A driven wheel runs between two fork cheeks. This part supports its outer bearing from the outer cheek and does not rotate.

- Datum: the cheek's outer face, z = 0. The cheek is 40 thick and has a 70 mm bore.
- Four M10 threads lie in that face on a 96 circle.
- The sealed spherical roller bearing is 55 × 100 × 31 and sits between z = −64 and −95. It is fixed in the hub, and its inner ring must slide endways on this part.
- The hub's mouth, 92 in diameter, begins at z = −60.
- Design for 77 kN radially at the bearing, the whole wheel load. In service the wheel's other side shares it.
- The part must come out from the outside.
- Wet, dirty surroundings; 120 a year.

Because the load stands still on this part, the bearing's inner ring can have a sliding fit. The journal is 54.97 in diameter, and its shoulder stops 1 mm short of the ring so that the ring can float.

The diameters grow toward the outside: 55 at the bearing, 65 through the hub's mouth, 70 in the cheek, then a 120 × 12 flange with four 11 mm holes. Nothing therefore blocks its way out once its screws are removed. But the seat has only 0.03 mm of play in the cheek's bore and can rust fast there, and a plain flange would give a puller no hold. The flange therefore has two M10 threads right through it, opposite each other on the 96 circle and midway between the 11 mm holes, so that two screws can press it off the cheek. Until then, a filling of grease keeps the dirt out of them.

With the full 77 kN, the 65 mm neck, which ends 2 mm short of the cheek, sees 77 × 37.5 = 2.9 kN m, or 107 MPa. The journal's root, 16.5 mm from the bearing's middle, sees 78 MPa. Quenched and tempered 42CrMo4 carries that easily and gives a hard-wearing journal without later heat treatment. Journal and seat are turned in one chucking so that they run true to each other. The part is blackened.

The model, in CadQuery:

```python
"""Stub axle."""

import math
import cadquery as cq

SLIP = 0.03
FORK_GAP = 100
SIDE_PLATE = 40
HUB_TO = 80
HUB_LIP = (92, 4)
BEARING, BEARING_FIT = (55, 100, 31), 0.03  # sealed spherical roller bearing BS2-2211-2RS: N7 in the hub, and it floats on a g6 journal
BEARING_Z = HUB_TO - HUB_LIP[1] - BEARING[2]
STUB_D, STUB_FLANGE, STUB_CIRCLE = 70, (120, 12), 96
CLEAR = {3: 3.4, 4: 4.5, 5: 5.5, 6: 6.6, 8: 9, 10: 11, 12: 13.5, 16: 17.5, 20: 22}
CHAMFER = 1


def polar(radius, angle):
    return radius * math.cos(math.radians(angle)), radius * math.sin(math.radians(angle))


def circle_of(count, diameter, start=0.0):
    return [polar(diameter / 2, start + 360 * k / count) for k in range(count)]


STUB_HOLES = circle_of(4, STUB_CIRCLE, 45)
JACK_HOLES = circle_of(2, STUB_CIRCLE)  # M10, to press the flange off the cheek


def turned(*profile):
    """A half section of (radius, z) points, revolved about z."""
    return cq.Workplane("XZ").polyline(profile).close().revolve(360, (0, 0), (0, 1))


tip = BEARING_Z - FORK_GAP - SIDE_PLATE - 2
shoulder, journal, seat = tip + BEARING[2] + 3, (BEARING[0] - BEARING_FIT) / 2, (STUB_D - SLIP) / 2
seat_end = -SIDE_PLATE - 2
flange, flange_top = STUB_FLANGE[0] / 2, STUB_FLANGE[1]

stub = turned(
    (0, tip),
    (journal - CHAMFER, tip),
    (journal, tip + CHAMFER),
    (journal, shoulder),
    (journal + 5, shoulder),
    (journal + 5, seat_end),
    (seat - CHAMFER, seat_end),
    (seat, seat_end + CHAMFER),
    (seat, 0),
    (flange, 0),
    (flange, flange_top - CHAMFER),
    (flange - CHAMFER, flange_top),
    (0, flange_top),
)
stub = stub.faces(">Z").workplane(origin=(0, 0, 0)).pushPoints(STUB_HOLES).hole(CLEAR[10])
stub = stub.faces(">Z").workplane(origin=(0, 0, 0)).pushPoints(JACK_HOLES).hole(10)

result = stub
```
